We need the hand lever of a ratchet strap tensioner. Take the shaft axis as datum, lever down, x forward and z up, in mm; widths are from the lever's middle plane.

It turns freely on a stepped shaft, 11 mm on the near half and 16 mm on the far half. Between them sits a ratchet, 40 diameter and 11.5 wide. A pawl of the same width, with an eye of 12 radius, drives it from an 8 mm dowel at x −32, z 12, held by the lever. Frame walls stand 13 either side. Two holding pawls, hung from the frame at x 25.3, z −10.7, reach up past the front of the hub and meet the ratchet 10° and 18.5° above forward.

Down, the underside rests on a rounded corner at x −57, z 12.5, sloping 45° there. After 91° of upswing it must stop against a frame block: radius 14 to 20, 7 to 13 out on the far side, its face 120° below forward.

The hand gives 250 N and must make 80 Nm. The whole tool has to stay under 420 long, 37 of it ahead of the shaft. Yard use; 3,000 a year.

80 Nm from 250 N needs 320 mm, so the ring's centre goes 316 mm back and 57 mm up, which is 321 mm from the shaft. The ring is 53 mm across, and the tool stays near 380 mm long.

I cast the lever in ductile iron, in sand, parted on its middle plane. The arm is a T-section to save mass. Its 7 mm web alone, 29 mm deep behind the fork, sees 250 N × 226 mm = 57 Nm, about 60 MPa.

The hub is 25 mm wide, 0.5 mm clear of each wall. A 12 mm slot takes ratchet and pawl. It is drawn for a 200 mm side cutter in two plunges, at x 58.5, z 25 and at x 22.5, z −55, the second giving room for the pawl's eye. A 125 mm cutter can't reach as deep: at the second plunge its axis would be 29.3 mm from the shaft and only 13.8 mm from the hub, and its 32 mm arbor alone needs 16 mm. The 200 mm cutter's axis stays 44 mm from the hub, which is room for arbor and collars. The dowel's bore is 0.03 mm under size, for a press fit.

A horn on the far side of the hub, reaching 19.3 mm out, meets the block at 91°. A relief beside it lets the block pass, and its edges are chamfered 1.5 mm.

The part in CadQuery (millimetres):

```python
"""Lever."""

from math import asin, cos, degrees, hypot, radians, sin, tan
import cadquery as cq


def polar(radius, angle):
    return radius * cos(radians(angle)), radius * sin(radians(angle))


DRIVE_PIN = (-32, 12)
PIN_D = 8
END_D = 11
JOURNAL_D = 16
PRESS = 0.03
SIDE_PLAY = 0.5
DRAFT, SAND_STOCK, CAST_ROOT = 1.2, 2, 2  # sand cast in EN-GJS-600-3, parted at y = 0
FORK_HALF = 11.5
HUB_HALF = 12.5
SLOT_HALF = 6
HUB_R, ARM_EDGE, WEB_EDGE = 15.5, 2.5, 1.5
RING_AT, RING_R, RING_BORE, RING_RIM, RING_FLATTEN = (-316, 57), 26.5, 34.5, 2, 0.8
NECK_R, NECK_LENGTH, NECK_FLARE, NECK_HALF, NECK_RUN_OUT = 9.3, 40, 42, 7.5, (88, 19)
BELLY_OFFSET = 31.5  # the belly slopes at 45 degrees, this far from the shaft
BELLY = -BELLY_OFFSET * 2 ** 0.5
LEVER_SIDE = [(-296, 67), (-296, 48.7), (BELLY - 32, 32, 12), (BELLY + 8, -8, 8), (0, -8), (0, 10), (-61, 61, 14)]
LEVER_PLAN = [(-296, NECK_HALF), (-62, FORK_HALF), (0, FORK_HALF)]
WEB_HALF, COVE_R, RECESS_RAMP = 3.5, 6, (-282, -240)
RECESS = [(-290, 61), (-290, 0), (-60, 0), (-61.5, 55.5, 22)]
SLOT_CUTTER_D, SLOT_PLUNGES = 200, ((58.5, 25), (22.5, -55))  # the second makes room for the drive pawl's eye; the arbor clears the hub
HORN_ANGLE, HORN_R, RELIEF_R, RELIEF_WIDTH, RELIEF_END = -29, 19.3, 12.5, 4, -148
HORN = [(0, -SAND_STOCK, 0), (HORN_R, -SAND_STOCK, 1), (18, 7, 3), (8, 12.5, 0), (0, 12.5, 0)]  # stays below the pawls' noses
BLOCK_ROOT = 2
RELIEF_CHAMFER = BLOCK_ROOT - SIDE_PLAY  # hub and horn clear the block's rounded root


def outline(workplane, corners):
    """A polygon with rounded corners, on the workplane."""
    face = cq.Face.makeFromWires(cq.Wire.makePolygon([cq.Vector(*c[:2]) for c in corners], close=True))
    for x, y, *radius in corners:
        if any(radius):
            vertex = min(face.Vertices(), key=lambda v: hypot(v.X - x, v.Y - y))
            face = face.fillet2D(radius[0], [vertex])
    return workplane.newObject([face.outerWire().moved(workplane.plane.location)]).toPending()


def side(y):
    """The workplane at y; it extrudes toward -y, the near side."""
    return cq.Workplane("XZ", origin=(0, y, 0))


def width(span):
    return span[1] - span[0]


def bore(at, diameter, span):
    """The cutter for a hole across the tool."""
    return side(span[1]).moveTo(*at).circle(diameter / 2).extrude(width(span))


def flank_edges(arm, way):
    """The edges along both sides of the arm's top (1) or underside (-1)."""
    faces = [f for f in arm.faces().vals() if f.normalAt().z * way > 0.5 and any(abs(v.Y) < 0.001 for v in f.Vertices())]
    return [e for f in faces for e in f.Edges() if all(abs(v.Y) > 1 for v in e.Vertices())]


def is_ring_rim(edge):
    return all(
        abs(p.y) > 5 and hypot(p.x - RING_AT[0], p.z - RING_AT[1]) < RING_BORE / 2 + 1
        for p in edge.positions([0, 0.5, 1])
    )


def is_hub_root(edge):
    return (
        edge.geomType() == "CIRCLE"
        and abs(abs(edge.Center().y) - FORK_HALF) < 0.001
        and abs(edge.radius() - HUB_R) < 1
    )


def lever_casting():
    ring_centre = (RING_AT[0], 0, RING_AT[1])

    # a flattened ball and its neck, which widens until the arm's flat faces take over
    ball = (
        cq.Workplane("XY")
        .moveTo(-RING_R, 0)
        .threePointArc(polar(RING_R, (180 + NECK_FLARE) / 2), polar(RING_R, NECK_FLARE))
        .spline([(NECK_LENGTH, NECK_R)], tangents=[polar(1, NECK_FLARE - 90), (1, 0)], includeCurrent=True)
        .tangentArcPoint(NECK_RUN_OUT, relative=False)
        .lineTo(200, 90)
        .lineTo(350, 90)
        .lineTo(350, 0)
        .close()
        .revolve(360, (0, 0, 0), (1, 0, 0))
    )
    flatten = cq.Matrix([[1, 0, 0, 0], [0, RING_FLATTEN, 0, 0], [0, 0, 1, 0]])
    envelope = cq.Workplane(obj=ball.val().transformGeometry(flatten)).translate(ring_centre)

    # leaves a T section
    ramp = (
        cq.Workplane("XY")
        .polyline([
            (RECESS_RAMP[0], NECK_HALF + 1),
            (RECESS_RAMP[1], WEB_HALF - 0.5),
            (RING_AT[0], 0),
            (RING_AT[0], 20),
            (RECESS_RAMP[0], 20),
        ])
        .close()
        .extrude(100)
    )
    recess = (
        outline(side(HUB_HALF), RECESS)
        .extrude(HUB_HALF - WEB_HALF, taper=2 * DRAFT)
        .faces("<Y")
        .edges()
        .filter(lambda e: e.Center().z > 1 and e.Center().x > RECESS_RAMP[0])
        .fillet(COVE_R)
        .cut(ramp)
    )

    plan = (
        cq.Workplane("XY", origin=(0, 0, -100))
        .polyline(LEVER_PLAN + [(x, -y) for x, y in LEVER_PLAN[::-1]])
        .close()
        .extrude(200)
    )
    lever = outline(side(0), LEVER_SIDE).extrude(HUB_HALF, taper=DRAFT).mirror("XZ", union=True).intersect(plan)
    lever = lever.newObject(flank_edges(lever, 1)).fillet(ARM_EDGE)
    lever = lever.cut(recess).cut(recess.mirror("XZ"))
    lever = lever.newObject(flank_edges(lever, -1)).fillet(WEB_EDGE)

    blank = cq.Workplane("XY", origin=ring_centre).box(2 * NECK_LENGTH - 2, 3 * RING_R, 3 * RING_R)
    mouth = RING_BORE / 2 + RING_R * tan(radians(2 * DRAFT))
    ring_bore = (
        cq.Workplane("XY", origin=ring_centre)
        .polyline([(0, RING_R), (mouth, RING_R), (RING_BORE / 2, 0), (mouth, -RING_R), (0, -RING_R)])
        .close()
        .revolve(360, (0, 0, 0), (0, 1, 0))
    )
    lever = lever.union(blank).intersect(envelope).cut(ring_bore)
    lever = lever.edges().filter(is_ring_rim).fillet(RING_RIM)

    hub = side(0).circle(HUB_R).extrude(HUB_HALF + SAND_STOCK, taper=DRAFT).mirror("XZ", union=True)
    lever = lever.union(hub).edges().filter(is_hub_root).fillet(CAST_ROOT)

    horn = (
        outline(side(0).transformed(rotate=(0, 0, HORN_ANGLE)), HORN)
        .extrude(HUB_HALF + SAND_STOCK, taper=DRAFT)
        .mirror("XZ")
    )
    return lever.union(horn)


lever = lever_casting()
for span in (HUB_HALF, 2 * HUB_HALF), (-2 * HUB_HALF, -HUB_HALF):
    lever = lever.cut(bore((0, 0), 3 * HUB_R, span))
for centre in SLOT_PLUNGES:
    lever = lever.cut(bore(centre, SLOT_CUTTER_D, (-SLOT_HALF, SLOT_HALF)))

# relief in which the frame's block runs, drawn along the horn
middle = RELIEF_R + RELIEF_WIDTH / 2
outer = RELIEF_R + RELIEF_WIDTH
start = -degrees(asin(RELIEF_WIDTH / 2 / middle))
end = RELIEF_END - HORN_ANGLE
start_x = middle * cos(radians(start))
start_cap = polar(RELIEF_WIDTH / 2, 135 + start / 2)
end_centre, end_cap = polar(middle, end), polar(RELIEF_WIDTH / 2, end - 90)
relief = (
    side(HUB_HALF)
    .transformed(rotate=(0, 0, HORN_ANGLE))
    .moveTo(start_x, 0)
    .lineTo(start_x + HORN_R, 0)
    .lineTo(start_x + HORN_R, -RELIEF_WIDTH)
    .lineTo((outer ** 2 - RELIEF_WIDTH ** 2) ** 0.5, -RELIEF_WIDTH)
    .threePointArc(polar(outer, end / 2), polar(outer, end))
    .threePointArc((end_centre[0] + end_cap[0], end_centre[1] + end_cap[1]), polar(RELIEF_R, end))
    .threePointArc(polar(RELIEF_R, (start + end) / 2), polar(RELIEF_R, start))
    .threePointArc((start_x + start_cap[0], start_cap[1] - RELIEF_WIDTH / 2), (start_x, 0))
    .close()
    .extrude(HUB_HALF - SLOT_HALF)
)


def is_relief_edge(edge):
    """Whether the edge bounds the relief on the hub's face."""
    point = edge.positionAt(0.5)
    return abs(point.y - HUB_HALF) < 0.001 and relief.val().distance(cq.Vertex.makeVertex(*point.toTuple())) < 0.001


lever = lever.cut(relief).edges().filter(is_relief_edge).chamfer(RELIEF_CHAMFER)
lever = lever.cut(bore((0, 0), END_D, (-HUB_HALF, 0)))
lever = lever.cut(bore((0, 0), JOURNAL_D, (0, HUB_HALF)))
lever = lever.cut(bore(DRIVE_PIN, PIN_D - PRESS, (-HUB_HALF, HUB_HALF)))

result = lever
```
